Clamps a small gear on a motor's shaft, at the base joint of a robot.

- The gear has a 19 mm bore with a 0.6 mm chamfer, and a keyway that reaches 12.7 mm from the axis. Its end stands 2 mm beyond the shaft's.
- The shaft has an M6 thread in its end. The screw is an M6 with a 90° countersunk head, 13.5 mm across at the washer, and clamps with about 8 kN.
- The key must not be able to work out.
- Motor, gear and washer are lowered past a large gear, whose teeth come within 18 mm of the shaft's axis.
- A fixed iron floor lies 10 mm beyond the gear's end; nothing may touch it.
- Runs in grease at 3,000 rpm. 200 a year.

The outside has two limits. The washer must cover the keyway, which reaches out to 12.7 mm, and must pass the large gear's teeth at 18 mm. A diameter of 28 mm does both, with 4 mm to spare at the teeth. It bears on the gear's end in a ring about 4 mm wide, at some 30 MPa under 8 kN, which S235 takes easily.

The countersink runs 3.45 mm deep before it meets the 6.6 mm hole, so a 3 mm washer would be cut right through. I use 6.35 mm plate, which leaves 2.9 mm of full metal under the cone to bridge the gear's bore. The head lies flush, and 3.6 mm remains to the iron floor.

The disc is cut by laser; the hole is drilled and countersunk afterwards, so that the head sits true.

The model, in FreeCAD:

```python
"""Pinion washer. Clamps the J1 pinion against the shoulder of the motor's shaft"""

import FreeCAD as App
import Part
from FreeCAD import Vector

CLEARANCE = {3: 3.4, 4: 4.5, 5: 5.5, 6: 6.6, 8: 9, 10: 11, 12: 13.5}
COUNTERSINK = {3: 6.8, 4: 9, 5: 11.3, 6: 13.5}


def sleeve(bore, outside, low, high):
    base = Vector(0, 0, low)
    return Part.makeCylinder(outside / 2, high - low, base).cut(Part.makeCylinder(bore / 2, high - low, base))


def countersink(m, top):
    """90 degrees, for ISO 10642."""
    r = COUNTERSINK[m] / 2
    return Part.makeCone(0, r, r, Vector(0, 0, top - r))


END_WASHER = (28, 6.35)

washer = sleeve(CLEARANCE[6], END_WASHER[0], 0, END_WASHER[1])
washer = washer.cut(countersink(6, END_WASHER[1]))

result = washer
Part.show(result)
```
